A walking robot's torso, 188 x 100 mm in section with semicircular sides, needs its lower half, which fits between end caps 239 mm apart, houses the battery and carries the electronics. From the torso's centre (x toward the tail, y to the right, z up), it fastens to M3 threads at (±86, ±47.5) in bars with faces at z = -42; a 620 g pack of 138 x 70 x 42 mm goes in from below until its top is at z = -3, meeting an 8 x 36 mm connector at x = 50; a 170 x 81 x 3 mm door closes flush with the belly on screws at (±78, 0); a circuit board lies at z = 8 on screws at (±54, ±31). Two 30 mm fans with holes 24 mm apart sit at y = ±69, z = -23, and draw air from outside, while a button and a charging socket, both M12 and 22 mm apart, sit in the left flank round x = 56, z = -12; 5,000 a year.

So many seats in one piece call for an injection moulding; I use PC-ABS with 2.5 mm walls.

The battery bay is a drafted box, open at the belly. It is 141 x 73 mm at the mouth and narrows by 1° a side, which still leaves about 0.7 mm round the pack at the bottom. Its roof also carries the four board bosses and has a slot for the connector. Round the mouth a 3 mm deep ledge takes the door, with 4 mm holes for threaded inserts in two bosses.

Each fan stands on a square collar that leads to four slots, which the draft narrows to about 3 x 17 mm in the wall. The slots run straight in the mould's draw, though the wall there is curved.

Button and socket sit on a flat recess of 42 x 18 mm, so neither stands proud. It faces sideways and needs the mould's one slide.

The part in FreeCAD (millimetres):

```python
"""Lower shell. Drawn belly up, turned about x: y and z run opposite to the torso's."""

import FreeCAD as App
import Part
from FreeCAD import Vector
from math import radians, tan

DRAFT = 1
WALL = 2.5
CLEAR = {3: 3.4, 4: 4.5}  # clearance holes for M3 and M4
BOSS, PILOT, WELL = 6, 2.4, 7  # boss and pilot for 2.9 tapping screws, well for an M3 screw's head
BODY_W, BODY_H, SHELL_L = 188, 100, 238
TOP = BODY_H / 2
PANEL, PANEL_AT, BUTTON_D, BUTTON_PITCH = (42, 18), (56, 88.5, 12), 12, 22  # a recess under the left flank, for button and charging socket
HIP_Y = 47.5
BEAM_H = 8
BEAM_Z = 38
BEAM_HOLE_X = 86
SHELL_SCREWS = [(x, y) for x in (-BEAM_HOLE_X, BEAM_HOLE_X) for y in (-HIP_Y, HIP_Y)]
WELL_Z = BEAM_Z + BEAM_H / 2
BATTERY = (138, 70, 42)
BAY_Z = -3
CONNECTOR = (8, 36)
DOOR = (170, 81, 3)
DOOR_R = 12
DOOR_SCREWS = [(-78, 0), (78, 0)]
LEDGE = TOP - DOOR[2]
BOARD_Z = 8
BOARD_SCREWS = [(x, y) for x in (-54, 54) for y in (-31, 31)]
PLUGS = {"battery": (50, 0), "button": (42, -35), "ports": (9, 0), "charge": (-67, 33), "fan": (0, 35)}  # on the main board; the fans' are mirrored
FAN = 30
FAN_HOLES = 24
FAN_Y = 69
FAN_Z = -23
VENT_Y = 71
FAN_SCREWS = [(x, s * (FAN_Y - FAN_HOLES / 2)) for s in (-1, 1) for x in (-FAN_HOLES / 2, FAN_HOLES / 2)]

X_AXIS = Vector(1, 0, 0)
Z_AXIS = Vector(0, 0, 1)


def cones(spots, d, z0, z1, draft=DRAFT):
    """Drafted bosses or core pins, d across at z0 and narrower at z1 (wider, with a negative draft)."""
    h = z1 - z0
    end = d / 2 - h * tan(radians(draft))
    return Part.makeCompound([Part.makeCone(d / 2, end, h, Vector(x, y, z0)) for x, y in spots])


def rods(spots, d, z0, z1):
    return Part.makeCompound([Part.makeCylinder(d / 2, z1 - z0, Vector(x, y, z0)) for x, y in spots])


def slot_bar(width, height, length):
    """A bar along x, centred, with round flanks."""
    x, y, r = -length / 2, (width - height) / 2, height / 2
    a, b, c, d = Vector(x, -y, -r), Vector(x, y, -r), Vector(x, y, r), Vector(x, -y, r)
    outline = [
        Part.LineSegment(a, b),
        Part.Arc(b, Vector(x, y + r, 0), c),
        Part.LineSegment(c, d),
        Part.Arc(d, Vector(x, -y - r, 0), a),
    ]
    return Part.Face(Part.Wire([curve.toShape() for curve in outline])).extrude(Vector(length, 0, 0))


def tapered_box(width, height, length, dx, dy):
    """A box up from z = 0, centred; at its top, each side has moved in by dx or dy."""
    w, h = width / 2, height / 2
    wedge = Part.makeWedge(-w, 0, -h, -h + dy, -w + dx, w, length, h, h - dy, w - dx)
    return wedge.rotated(Vector(0, 0, 0), X_AXIS, 90)


def rounded_block(width, height, radius, length, draft):
    """A drafted block up from z = 0, centred, with conical corners."""
    shrink = length * tan(radians(draft))
    w, h = width - 2 * radius, height - 2 * radius
    parts = [tapered_box(w, height, length, 0, shrink)]
    for sx, sy, angle in [(1, 1, 0), (-1, 1, 90), (-1, -1, 180), (1, -1, 270)]:
        centre = Vector(sx * w / 2, sy * h / 2, 0)
        corner = Part.makeCone(radius, radius - shrink, length, centre, Z_AXIS, 90)
        parts.append(corner.rotated(centre, Z_AXIS, angle))
    return tapered_box(width, h, length, shrink, 0).multiFuse(parts).removeSplitter()


def half_shell(wells):
    """The part that both shells share, with sunk seats for screws."""
    shrink = BODY_H * tan(radians(DRAFT))
    return (
        slot_bar(BODY_W, BODY_H, SHELL_L)
        .cut(slot_bar(BODY_W - 2 * WALL, BODY_H - 2 * WALL, SHELL_L))
        .common(tapered_box(SHELL_L, 2 * BODY_W, BODY_H, shrink, shrink))
        .fuse(cones(wells, WELL + 4.4, WELL_Z, TOP - 1.5, -2))
        .cut(cones(wells, WELL, WELL_Z + WALL, TOP + 1, -2))
        .cut(rods(wells, CLEAR[3], WELL_Z, TOP))
    )


def battery_bay(grow=0):
    """The room for battery and door, in the lower shell's frame."""
    room = rounded_block(
        BATTERY[0] + 3 + 2 * grow, BATTERY[1] + 3 + 2 * grow, 3 + grow, TOP + BAY_Z + grow, DRAFT
    )
    door = rounded_block(
        DOOR[0] + 0.6 + 2 * grow, DOOR[1] + 0.6 + 2 * grow, DOOR_R + 0.3 + grow, DOOR[2] + grow, DRAFT
    )
    bay = room.fuse(door).removeSplitter()
    return bay.rotated(Vector(0, 0, 0), X_AXIS, 180).translated(Vector(0, 0, TOP))


PANEL_FACE = App.Placement(Vector(*PANEL_AT), App.Rotation(X_AXIS, DRAFT - 90))
PANEL_HOLES = [(-BUTTON_PITCH / 2, 0), (BUTTON_PITCH / 2, 0)]


def panel_pad():
    """The wall behind the recess."""
    w, h = PANEL[0] / 2 + WALL + 0.5, PANEL[1] / 2 + WALL
    w_top = w - 2 * h * tan(radians(DRAFT))
    corners = [(-w, -h), (w, -h), (w_top, h), (-w_top, h), (-w, -h)]
    outline = Part.makePolygon([Vector(x, y, -WALL) for x, y in corners])
    pad = Part.Face(outline).extrude(Vector(0, 0, 12))
    pad.Placement = PANEL_FACE
    return pad.common(slot_bar(BODY_W - WALL, BODY_H - WALL, SHELL_L))


def panel_recess():
    holes = rods(PANEL_HOLES, BUTTON_D + 0.3, -WALL, 0)
    recess = rounded_block(*PANEL, 3, 40, -2).fuse(holes)
    recess.Placement = PANEL_FACE
    return recess


def fan_ducts():
    """A collar from each fan to its vents; both fans blow in."""

    def square(side, z):
        s = side / 2
        corners = [(-s, -s), (s, -s), (s, s), (-s, s), (-s, -s)]
        return Part.makePolygon([Vector(x, FAN_Y + y, z) for x, y in corners])

    def funnel(side, lean):
        height = TOP + FAN_Z
        end = side - 2 * height * tan(radians(lean))
        return Part.makeLoft([square(side, -FAN_Z), square(end, TOP)], True)

    duct = (
        funnel(FAN + 1, -0.5)
        .cut(funnel(FAN - 2, 0.5))
        .common(slot_bar(BODY_W - WALL, BODY_H - WALL, 2 * FAN))
    )
    return duct.fuse(duct.mirror(Vector(0, 0, 0), Vector(0, 1, 0)))


def vents():
    height = TOP + FAN_Z
    shrink = height * tan(radians(DRAFT))
    vent = tapered_box(3.6, 18, height, shrink, shrink)
    return Part.makeCompound(
        [vent.translated(Vector(x, y, -FAN_Z)) for x in (-9, -3, 3, 9) for y in (-VENT_Y, VENT_Y)]
    )


plug_x, plug_y = PLUGS["battery"]
slot_w, slot_h = CONNECTOR[0] + 2, CONNECTOR[1] + 2
connector_slot = Part.makeBox(
    slot_w, slot_h, WALL, Vector(plug_x - slot_w / 2, plug_y - slot_h / 2, -BAY_Z - WALL)
)

result = (
    half_shell(SHELL_SCREWS)
    .fuse(battery_bay(WALL).common(Part.makeBox(400, 400, TOP - 1, Vector(-200, -200, 0))))
    .fuse(cones(DOOR_SCREWS, 8, LEDGE - 8.5, LEDGE - 1, -DRAFT))
    .cut(battery_bay())
    .cut(rods(DOOR_SCREWS, 4, LEDGE - 6.5, LEDGE))
    .cut(connector_slot)
    .fuse(panel_pad())
    .cut(panel_recess())
    .fuse(cones(BOARD_SCREWS, BOSS, -BOARD_Z, -BAY_Z - WALL, -DRAFT))
    .cut(cones(BOARD_SCREWS, PILOT, -BOARD_Z, -BAY_Z - 2, 0.5))
    .fuse(fan_ducts())
    .fuse(cones(FAN_SCREWS, BOSS, -FAN_Z, TOP - 3.3, -0.5))
    .cut(cones(FAN_SCREWS, PILOT, -FAN_Z, TOP - 5, 0.5))
    .cut(vents())
    .removeSplitter()
)
Part.show(result)
```
